This housing closes a robot arm's base and carries the drive of its first, upright axis. Datum: the base's rim on that axis, x forward, z up.

- Rim: x −135 to 76, 148 wide. M6 threads at (55, ±53), (−55, ±55), (−124, ±43); 5 mm dowels at (67, 22), (−20, 66).
- Reducer: 86 mm pilot, 110 x 10 mm flange below its seat, eight M5 on 98 mm. Its output face, 22 above the seat, must lie at z = 51. Its pulley ends 26 below the seat.
- Motor axis at x = −81.9, in the base; its plate takes M5 at (−104, ±39) and (−60, −39).
- Cable bracket: M4 at (63, −5), (63, −17).
- The turret turns above z = 55.5, except for its 78 mm hub, which reaches down to z = 48 round the reducer's output. The turret's stop, a 14 mm rubber sleeve at radius 61.5, reaches down to z = 45 and must be caught at ±171°.
- Peak torque 178 N m.
- 60 a year.

Nearly every face here locates something, so I mill it from 6061 plate in two main set-ups, belt side first, rather than cast it and machine it all over.

The reducer's seat has to lie at z = 29. From below, a 29 mm pocket takes the flange, pulley and belt, with 3 mm beyond the motor's place for tensioning. Above the seat, 25 mm of metal remain for the 86 mm pilot bore and the M5 threads. Peak torque loads each of the eight screws with 178 / (8 × 0.049) = 454 N.

The top is at z = 54, which leaves 1.5 mm under the turret. A groove 16 mm wide and 10 mm deep lets the stop sleeve run round, and a land left at the rear catches it from either side.

The six M6 screws sit in deep counterbores, so nothing stands up into the turret's path. One dowel has a round hole and the other a slot, so they don't fight. The rear of the top is 15 mm lower.

The model, in CadQuery:

```python
"""J1 carrier. Here z is counted from the underside of the base's foot, so the rim, the brief's datum, lies at z = 109."""

import math
import cadquery as cq

CLEAR = {3: 3.4, 4: 4.5, 5: 5.5, 6: 6.6, 8: 9, 10: 11}  # clearance holes
PITCH = {3: 0.5, 4: 0.7, 5: 0.8, 6: 1, 8: 1.25, 10: 1.5, 12: 1, 16: 2}  # M12 is a fine thread
LEAD = 0.5  # lead-in chamfers
BUFFERED = {"J1": (-171, 171), "J2": (-100.5, 145.5), "J3": (-71.5, 215)}
SIZE25 = {"body": 86, "ring": 98, "count": 8, "screw": 5}
BELT5M = {"pitch": 5, "small": 22, "large": 34}
BELT_LENGTH = {"J1": 305, "J2": 385, "J3": 535, "J4": 174, "J5": 315}
TAKE_UP = 3  # in the pocket, so that the motor can be drawn back as far as its plate lets it
PLATE60 = {"spots": ((39, 22), (39, -22), (-39, 22)), "screw": 5}


def centres(belt, joint):
    """The centre distance that a stock belt gives."""
    straight = BELT_LENGTH[joint] - belt["pitch"] * (belt["small"] + belt["large"]) / 2
    step = belt["pitch"] * (belt["large"] - belt["small"]) / math.pi
    return (straight + math.sqrt(straight**2 - 2 * step**2)) / 4


BASE_TOP = 109
BASE_REAR = -137
BASE_PLAN = [(36, -34, 40), (36, 34, 40), (-40, 40, 34), (-86, 64, -10), (-121, 40, 14), (-121, -40, 14), (-86, -64, -10), (-40, -40, 34)]
BASE_SCREWS = [(55, 53), (55, -53), (-55, 55), (-55, -55), (-124, 43), (-124, -43)]
BASE_DOWELS = [(67, 22), (-20, 66)]
CARRIER_TOP = 163
CARRIER_STEP = 148
J1_SEAT = 138
STOP_SLEEVE = (14, 9)
STOP_RADIUS = 61.5
STOP_GROOVE = (16, 10)
J1_MOTOR = -centres(BELT5M, "J1")
BRACKET_SCREWS = [(63, -5), (63, -17)]


def level(z):
    return cq.Workplane("XY", origin=(0, 0, z))


def outline(workplane, circles):
    """Arcs about (x, y, radius), counter-clockwise, joined by their tangents; a negative radius is a hollow."""

    def touch(circle, angle):
        x, y, radius = circle
        return x + radius * math.cos(angle), y + radius * math.sin(angle)

    following = circles[1:] + circles[:1]
    normals = [
        math.atan2(v - y, u - x) - math.acos((r - s) / math.hypot(u - x, v - y))
        for (x, y, r), (u, v, s) in zip(circles, following)
    ]
    wire = workplane.moveTo(*touch(circles[0], normals[-1]))
    for k, (circle, beyond) in enumerate(zip(circles, following)):
        come, go = normals[k - 1], normals[k]
        sweep = (go - come) % math.tau if circle[2] > 0 else -((come - go) % math.tau)
        wire = wire.threePointArc(touch(circle, come + sweep / 2), touch(circle, go)).lineTo(*touch(beyond, go))
    return wire.close()


def turned(profile):
    """A profile of (radius, z), revolved about z."""
    return cq.Workplane("XZ").polyline(profile).close().revolve(360, (0, 0), (0, 1))


def tap(spots, size, depth):
    """Blind threads that go up from the spots, each with the tap drill's hole beyond it."""
    core, end = (size - PITCH[size]) / 2, depth + 2 * PITCH[size]
    thread = turned([(0, 0), (size / 2, 0), (size / 2, depth), (core, depth), (core, end), (0, end + 0.6 * core)]).val()
    return spots.eachpoint(lambda spot: thread.moved(spot), useLocalCoordinates=True)


def dowel_seats(z, spots, size, depth):
    """A hole for the first dowel, and for the second a slot that points at the first."""
    (x, y), (u, v) = spots
    toward = math.degrees(math.atan2(y - v, x - u))
    hole = level(z).center(x, y).circle(size / 2).extrude(depth)
    slot = level(z).center(u, v).slot2D(size + 1, size, toward).extrude(depth)
    return hole.add(slot)


def seat(z, diameter, depth):
    """A fitting bore with its lead-in."""
    r = diameter / 2
    return turned([(0, 0), (r + LEAD, 0), (r, LEAD), (r, depth), (0, depth)]).translate((0, 0, z))


def belt_pocket(reducer, distance, half, depth):
    """The room for a reducer's flange and for the belt to its motor, which lies along -x."""
    length = distance + half + TAKE_UP
    return (
        level(BASE_TOP)
        .center(-length / 2, 0)
        .rect(length, 2 * half)
        .extrude(depth)
        .edges("|Z")
        .fillet(9)
        .union(level(BASE_TOP).circle(reducer["ring"] / 2 + 8.5).extrude(depth))
    )


def stop_groove():
    """It leaves a land at the rear, which the sleeve meets from either side."""
    end = math.radians(BUFFERED["J1"][1]) - (STOP_GROOVE[0] - STOP_SLEEVE[0]) / 2 / STOP_RADIUS
    half = STOP_GROOVE[0] / 2
    inner, outer = STOP_RADIUS - half, STOP_RADIUS + half
    c, s = math.cos(end), math.sin(end)
    tip = (STOP_RADIUS * c - half * s, STOP_RADIUS * s + half * c)
    return (
        level(CARRIER_TOP)
        .moveTo(outer * c, -outer * s)
        .threePointArc((outer, 0), (outer * c, outer * s))
        .threePointArc(tip, (inner * c, inner * s))
        .threePointArc((inner, 0), (inner * c, -inner * s))
        .threePointArc((tip[0], -tip[1]), (outer * c, -outer * s))
        .close()
        .extrude(-STOP_GROOVE[1])
    )


def make_j1_carrier():
    rear = cq.Workplane("XY").box(-76 - BASE_REAR, 160, CARRIER_TOP - CARRIER_STEP, centered=(False, True, False))
    reducer_screws = level(J1_SEAT).polarArray(SIZE25["ring"] / 2, 180 / SIZE25["count"], 360, SIZE25["count"])
    # the motor's plate lies with its length along y
    plate_screws = level(BASE_TOP).pushPoints([(J1_MOTOR - v, -u) for u, v in PLATE60["spots"]])
    body = (
        outline(level(BASE_TOP), BASE_PLAN)
        .extrude(CARRIER_TOP - BASE_TOP)
        .cut(rear.translate((BASE_REAR, 0, CARRIER_STEP)))
        .cut(belt_pocket(SIZE25, -J1_MOTOR, 31, J1_SEAT - BASE_TOP))
        .cut(seat(J1_SEAT, SIZE25["body"], CARRIER_TOP - J1_SEAT))
        .cut(tap(reducer_screws, SIZE25["screw"], 13))
        .cut(tap(plate_screws, PLATE60["screw"], 9))
        .cut(dowel_seats(BASE_TOP, BASE_DOWELS, 5, 6))
        .cut(tap(level(BASE_TOP).pushPoints(BRACKET_SCREWS), 4, 8))
    )
    screw_holes = level(CARRIER_TOP).pushPoints(BASE_SCREWS).circle(CLEAR[6] / 2).extrude(BASE_TOP - CARRIER_TOP)
    screw_heads = level(CARRIER_TOP).pushPoints(BASE_SCREWS).circle(11 / 2).extrude(J1_SEAT - CARRIER_TOP)
    return body.cut(screw_holes).cut(screw_heads).cut(stop_groove())


result = make_j1_carrier()
```
